- Meters the fuel of a small carburetor from half throttle down to idle. Distances run outward from the jet's mouth with the throttle half open.
- Jet: 1.2 mm bore.
- The needle is carried in the throttle barrel, which moves 0.5 mm toward the jet as it shuts and 0.5 mm away as it opens.
- Barrel: 5.2 mm air passage across it, which reaches out to 2.9 mm, then 2.15 mm bore, then thread M2.5 x 0.35 from 13.3 to 20.3 mm.
- Nut on the barrel's end: 5.5 mm smooth bore from 20.45 to 24.15 mm, then a chamfer to its end at 24.55 mm.
- Set with a screwdriver from outside. The setting must hold under vibration and no air may leak in.
- Methanol fuel; 3,000 a year.

The taper does the work. It grows from 1.05 to 1.4 mm over 1.4 mm of length. With the throttle half open the gap in the jet is 0.075 mm all round, and shut it is about 0.01 mm. A short point ahead of the taper finds the jet again when the throttle closes. One turn of the screw changes the gap by 0.04 mm.

The shank is 1.9 mm, clear of the barrel's bore. The fine M2.5 x 0.35 thread ends in a relief, so the die can run out before the head.

The 5.4 mm head carries an O-ring of 1 mm cord in a groove that leaves it 0.75 mm. That 25% squeeze both seals and holds the setting by friction. The head stands 1.15 mm off the step at the foot of the nut's smooth bore, so the taper seats first, 0.6 mm in. It is turned from brass bar and has a 1 mm slot.

The part in FreeCAD (millimetres):

```python
"""Low needle. z runs outward; with the throttle half open the jet's mouth is at z = -0.3."""

import FreeCAD as App
import Part
from FreeCAD import Vector

GLAND_W = 1.4
GLAND_DEPTH = 0.8
NEEDLE_GLAND = 0.75


def steps(z, *rows):
    """(diameter, z) points of a round form from z on; a row is (d, end) or, for a cone, (d0, d1, end)."""
    points = []
    for *d, end in rows:
        points += [p for p in ((d[0], z), (d[-1], end)) if p not in points]
        z = end
    return points


def gland(d, z, bore, depth=GLAND_DEPTH):
    """Rows of a land of diameter d up to an O-ring groove at z, which seals in bore."""
    return (d, z - GLAND_W / 2), (bore - 2 * depth, z + GLAND_W / 2)


STEM_END = 20
NEEDLE_D = 2.5
NEEDLE_NECK = 1.9
RELIEF_W = 1.2
LOW_THREAD, LOW_HEAD, LOW_GUIDE = 15, STEM_END + 1.3, 5.5  # the thread's start, the head's underside, and the bore of the O-ring
LOW_SEAL = LOW_HEAD + 1.3


def needle_shank(start, head, seal, guide, end):
    """Rows of a needle from its thread on: the relief, and the head with its O-ring groove."""
    return (NEEDLE_NECK, NEEDLE_D, start), (NEEDLE_D, head - RELIEF_W), (NEEDLE_NECK, head), *gland(guide - 0.1, seal, guide, NEEDLE_GLAND), (guide - 0.1, end)


LOW_OUT = steps(-0.6, (0.5, 1.05, -0.3), (1.05, 1.4, 1.1), (1.4, 3), (NEEDLE_NECK, LOW_THREAD - 0.3), *needle_shank(LOW_THREAD, LOW_HEAD, LOW_SEAL, LOW_GUIDE, 25.2))
DRIVER_SLOT = (1, 1)  # width, depth

bottom, top = LOW_OUT[0][1], LOW_OUT[-1][1]
outline = [Vector(0, 0, bottom), *[Vector(d / 2, 0, z) for d, z in LOW_OUT], Vector(0, 0, top), Vector(0, 0, bottom)]
needle = Part.Face(Part.makePolygon(outline)).revolve(Vector(0, 0, 0), Vector(0, 0, 1), 360)

width, depth = DRIVER_SLOT
slot = Part.makeBox(10, width, depth, Vector(-5, -width / 2, top - depth))

result = needle.cut(slot)
Part.show(result)
```
